This part joins a robot's track sprocket to its drive shaft. Measure from the outer face of the shaft's last bearing, outward.

The shaft is 25 mm, has an 8 x 7 key from 20 to 70 mm, and ends at 77. A 38 mm end cap and screw press the hub against the bearing's inner ring. A 40 x 52 x 7 shaft seal in the bearing housing must run on the hub from 5 to 12 mm; the housing ends there, and its bore leaves 46 mm. The sprocket disc has a 12 mm web from 66 to 78, with a 48 mm centring bore and six 9 mm holes on a 70 mm circle. Its inner side is open to 106 mm diameter.

The hub transmits 117 Nm and a belt pull of 3,000 N at 50 mm. Mud reaches the seal. Plan for 200 a year; the disc must come off without pulling the hub.

The hub is a flanged sleeve in C45, 78 mm long, so it fills the space from the bearing to the end cap and is clamped over its whole length.

Its first 50 mm are 40 mm in diameter, the size the seal asks for, with a taper from 37 to 40 mm over the first 3 mm. A 0.5 mm chamfer would leave a 39 mm edge there, which can cut the seal's lip as the hub goes in. The keyway reaches 15.8 mm from the axis, which leaves 3.7 mm of wall at its corners, and 2.2 mm at the taper's thin end, where no key bears. It runs right through, so it can be broached.

The flange is 86 mm across and 16 thick, and fits inside the disc's 106 mm opening. A 47.95 mm pilot carries the belt's pull into the hub, so the screws needn't. Six tapped M8 holes hold the disc from outside: at 35 mm radius each screw's share of the torque is 117 / 0.035 / 6 = 557 N. With the screws out, the disc comes off the pilot while the hub stays on its shaft.

In mud the seal's lip needs a track of 55 HRC, and it would groove zinc over soft C45. So the band from 3 to 13 mm is induction-hardened to 55 HRC, 1 mm deep, and plunge-ground to Ra 0.2 to 0.8 µm. Band and taper are masked from the zinc, and greased when the hub goes in.

The hub is turned from both ends. The bore is reamed and the keyway broached after the hardening, which could warp them, and then the band is ground true to the bore. Zinc protects the rest.

The model, in CadQuery:

```python
"""Sprocket hub. z runs outward, and z = 0 is the flange's inner face, 50 mm from the bearing."""

import math
import cadquery as cq

HULL_X = 205
TRACK_X = 323
RUN = 0.05
STAND_U = HULL_X - TRACK_X
HUB_U = 16
WEB_U = 28
HUB_D, HUB_PILOT, HUB_BOSS, HUB_CIRCLE, HUB_SCREWS = 86, 48, 40, 70, 6
SHAFT_D = 25
KEY_W = 8
HUB_KEYWAY = 15.8
MAIN = dict(bore=SHAFT_D, d=52, w=15, ring=33.6, clip=2, groove=(55, 2.15))  # 6205
MAIN_SEATS = (-1, 53)
HUB_TAIL = STAND_U + MAIN_SEATS[1] + MAIN["w"]
LEAD_D, LEAD_L = 37, 3  # the taper that opens the seal's lip; from there to z = -37 the boss is hardened to 55 HRC, plunge-ground and free of zinc


def eased(corners):
    """Corners (diameter, z) or (diameter, z, chamfer) of a turned outline, as points with the chamfers cut."""
    points = []
    for k, (d, z, *chamfer) in enumerate(corners):
        if not chamfer:
            points.append((d, z))
            continue
        for other in (corners[k - 1], corners[(k + 1) % len(corners)]):
            share = chamfer[0] / math.hypot((other[0] - d) / 2, other[1] - z)
            points.append((d + (other[0] - d) * share, z + (other[1] - z) * share))
    return points


def section(corners):
    """Half the section of a round piece, to be revolved about z."""
    return cq.Workplane("XZ").polyline([(d / 2, z) for d, z in eased(corners)]).close()


def hub_outline():
    pilot = HUB_PILOT - RUN
    return [(SHAFT_D, HUB_TAIL, 0.5), (LEAD_D, HUB_TAIL), (HUB_BOSS, HUB_TAIL + LEAD_L), (HUB_BOSS, 0), (HUB_D, 0, 0.5), (HUB_D, HUB_U, 0.5), (pilot, HUB_U), (pilot, WEB_U, 0.5), (SHAFT_D, WEB_U, 0.5)]


screw_holes = (
    cq.Workplane("XY")
    .polarArray(HUB_CIRCLE / 2, 0, 360, HUB_SCREWS)
    .circle(8 / 2)
    .extrude(HUB_U)
)
keyway = cq.Workplane("XY").box(HUB_KEYWAY, KEY_W, -2 * HUB_TAIL, centered=(False, True, True))

hub = (
    section(hub_outline())
    .revolve(360, (0, 0, 0), (0, 1, 0))
    .cut(screw_holes)
    .cut(keyway)
)

result = hub
```
